A small servo motor turns a robot's forearm through one spur stage, and its pinion is yours. Measure from the motor's flange face along the shaft.

The shaft is 19 mm in diameter, from a shoulder at 6 to its end at 44.5, with a 6 x 6 x 32 key and an M6 thread in the end. The driven gear has 62 teeth, module 2, 20°, from 35 to 59, at a centre distance of 86 mm. The pinion is fitted to the motor first and goes in with it through a bore of 58 mm, whose floor is at 65. There is no other bearing.

The motor gives 5.7 N m, 17 at its peak, at up to 3,000 rpm in both directions, in grease. Annual need: 200.

An 86 mm centre distance at module 2 leaves 24 teeth, with a tip diameter of 52 mm. That passes the 58 bore with 3 mm all round.

The gear's middle lies at 47, just past the end of the shaft. The overhang is so short that the motor's own bearings can carry the side force: 17 / (0.024 × cos 20°) = 750 N at peak. The teeth run from 34 to 60, 1 mm past the gear on both sides and 5 short of the floor.

Behind them a plain hub of 34 diameter reaches back to the shaft's shoulder. The hob runs out over it, since the tooth roots lie at 43. The 19 bore stops at 45, and a 28 bore in front takes a washer and the end screw, which pull the hub home.

Hobbed 16MnCr5, case-hardened, gives the teeth a hard skin against wear. The keyway is broached, and the bore ground after hardening.

The part in CadQuery (millimetres):

```python
"""J4 pinion."""

import math
import cadquery as cq

EDGE = 0.6
HUB_KEYWAY = {6: 2.8, 8: 3.3, 10: 3.3}
PRESSURE_ANGLE, BACKLASH = 20, 0.12  # off each gear's teeth, which move in the quench
CASE_REAR = 105
J4_MODULE = 2
J4_TEETH = (24, 62)
J4_FACE = (140, 164)

# The wrist's AC servo motor: its flange face is z = 0, the shaft points to -z.
WRIST_MOTOR_SHAFT, WRIST_MOTOR_REACH, WRIST_MOTOR_KEY = 19, 45, (6, 6, 32)
SHAFT_SHOULDER = 6


def polar(radius, angle):
    return radius * math.cos(math.radians(angle)), radius * math.sin(math.radians(angle))


def tooth_gap(module, teeth, low, high):
    """The gap between two 20 degree involute teeth, one of which points along +x."""
    pitch = module * teeth / 2
    base, root = pitch * math.cos(math.radians(PRESSURE_ANGLE)), pitch - 1.25 * module

    def involute(r):
        a = math.acos(base / max(r, base))
        return math.degrees(math.tan(a) - a)

    def half_gap(r):
        return math.degrees((math.pi * module / 2 + BACKLASH) / (2 * pitch)) + involute(r) - involute(pitch)

    radii = max(base, root + 0.4 * module), pitch + 0.2 * module, pitch + 1.1 * module
    flanks = [[polar(r, 180 / teeth + side * half_gap(r)) for r in radii] for side in (1, -1)]
    feet = [polar(root, 180 / teeth + side * half_gap(radii[0]) * 0.55) for side in (1, -1)]
    knees = [polar(root + 0.25 * module, 180 / teeth + side * half_gap(radii[0]) * 0.92) for side in (1, -1)]
    return (
        cq.Workplane("XY", origin=(0, 0, low))
        .moveTo(*flanks[0][0])
        .threePointArc(flanks[0][1], flanks[0][2])
        .lineTo(*flanks[1][2])
        .threePointArc(flanks[1][1], flanks[1][0])
        .lineTo(*knees[1])
        .lineTo(*feet[1])
        .lineTo(*feet[0])
        .lineTo(*knees[0])
        .close()
        .extrude(high - low)
    )


def tip_diameter(module, teeth):
    return module * (teeth + 2)


J4_PINION_FACE = (CASE_REAR - J4_FACE[1] - 1, CASE_REAR - J4_FACE[0] + 1)

low, high = J4_PINION_FACE
top = -SHAFT_SHOULDER
tip = tip_diameter(J4_MODULE, J4_TEETH[0]) / 2
hub = 34 / 2
relief = 28 / 2
bore = WRIST_MOTOR_SHAFT / 2

# The (radius, z) corners, each edge that stands out broken
pinion = (
    cq.Workplane("XZ")
    .polyline([
        (tip - EDGE, low),
        (tip, low + EDGE),
        (tip, high - EDGE),
        (tip - EDGE, high),
        (hub, high),
        (hub, top - EDGE),
        (hub - EDGE, top),
        (bore + EDGE, top),
        (bore, top - EDGE),
        (bore, -WRIST_MOTOR_REACH + EDGE),
        (bore + EDGE, -WRIST_MOTOR_REACH),
        (relief, -WRIST_MOTOR_REACH),
        (relief, low + EDGE),
        (relief + EDGE, low),
    ])
    .close()
    .revolve(360, (0, 0), (0, 1))
)

# DIN 6885, in a hub, toward +x
width = WRIST_MOTOR_KEY[0]
keyway = cq.Workplane("XY", origin=(0, 0, -WRIST_MOTOR_REACH)).box(
    bore + HUB_KEYWAY[width], width, WRIST_MOTOR_REACH - SHAFT_SHOULDER, centered=(False, True, False)
)
pinion = pinion.cut(keyway)

gap = tooth_gap(J4_MODULE, J4_TEETH[0], low, high)
for k in range(J4_TEETH[0]):
    pinion = pinion.cut(gap.rotate((0, 0, 0), (0, 0, 1), 360 * k / J4_TEETH[0]))

result = pinion
```
